A microscope's binocular head stands on a tube that slides in the body, to set the optical tube length.

Datum: optical axis; top face of the tube z = 0.
- Head: a pilot of 16.96 mm, 1.8 mm deep, centres it. It clamps down on the top face against two claws, which slide on from one side. The claws grip at z = -2.5, are 3.2 mm thick, and leave 15.3 mm from the axis free between them; outside, they leave 20.3 mm.
- Body: a guide ring with a 32.08 mm bore, 17.4 mm long, lined with felt over 5 mm.
- The tube slides 33 mm, from the claws touching the ring. The user reads the setting from the front.
- The head weighs at most 0.7 kg, its centre 50 mm above the top. The instrument is also used lying flat.
- A 14 mm light beam must pass.
- Number: 300 a year.

Running fit, pilot bore and clamping face must share one axis, so these three are turned in one chucking, in brass that slides well on felt.

The outside is 32 mm, with 0.04 mm of play all round in the ring. The length is 56 mm: drawn right out, 16.9 mm still stand in the guide.

The top is a thick end, 8 mm deep, with a 17 mm mouth for the pilot. Its flange is 39.5 mm across and 2.5 thick. Below it a neck of 30 mm, 4.3 mm high, gives the claws room to slide on.

The wall is 1 mm. Lying flat and drawn out, the head bends the tube with about 7 x 90 = 630 N mm; over 730 mm³ that is under 1 MPa. Strength does not set the wall; the scale does. Its thirty lines, 1 mm apart, are 0.25 mm deep and leave 0.75 mm of brass.

With lines all alike and no figures, the user would have to count up to thirty of them. So every fifth line has its number beside it, 5 to 30 from the top, engraved 2 mm high and 0.2 mm deep. The foot of each number is level with its line: at that setting it stands in full on the edge of the guide ring, which would hide half of a number centred on the line.

The model, in CadQuery:

```python
"""Drawtube."""

import cadquery as cq

DRAW_D = 32
DRAW_L = 56
DRAW_FLANGE = 39.5
DRAW_FLANGE_T = 2.5
DRAW_MOUTH = 17
DRAW_TICKS = range(8, 38)

DRAW_TICK = (0.4, 0.25)  # width and depth
FIGURE_H, FIGURE_DEPTH = 2, 0.2
FIGURE_FONT = 2.8  # font size that gives figures of this height
FIGURE_ANGLE = 18  # from the front; the lines end at 10 degrees

r = DRAW_D / 2
tube = (
    cq.Workplane("XZ")
    .polyline([
        (DRAW_MOUTH / 2, 0),
        (DRAW_FLANGE / 2, 0),
        (DRAW_FLANGE / 2, -DRAW_FLANGE_T),
        (15, -DRAW_FLANGE_T),
        (15, -6.8),
        (r, -6.8),
        (r, -DRAW_L + 0.5),
        (r - 0.3, -DRAW_L),
        (15, -DRAW_L),
        (15, -8),
        (DRAW_MOUTH / 2, -8),
    ])
    .close()
    .revolve(360, (0, 0, 0), (0, 1, 0))
)

# round bead on the flange
tube = tube.edges("%CIRCLE").edges(cq.selectors.RadiusNthSelector(-1)).fillet(0.45 * DRAW_FLANGE_T)

ticks = (
    cq.Workplane("XY")
    .pushPoints([(0, -r, -z) for z in DRAW_TICKS])
    .box(10, 2 * DRAW_TICK[1], DRAW_TICK[0])
)

# every fifth line has its number beside it, with its foot level with the line
core = cq.Workplane("XY").circle(r - FIGURE_DEPTH).extrude(-DRAW_L)
for n in range(5, len(DRAW_TICKS) + 1, 5):
    figure = (
        cq.Workplane("XZ", origin=(0, 1 - r, FIGURE_H / 2 - DRAW_TICKS[n - 1]))
        .text(str(n), FIGURE_FONT, 2)
        .rotate((0, 0, 0), (0, 0, 1), FIGURE_ANGLE)
    )
    tube = tube.cut(figure.cut(core))

result = tube.cut(ticks)
```
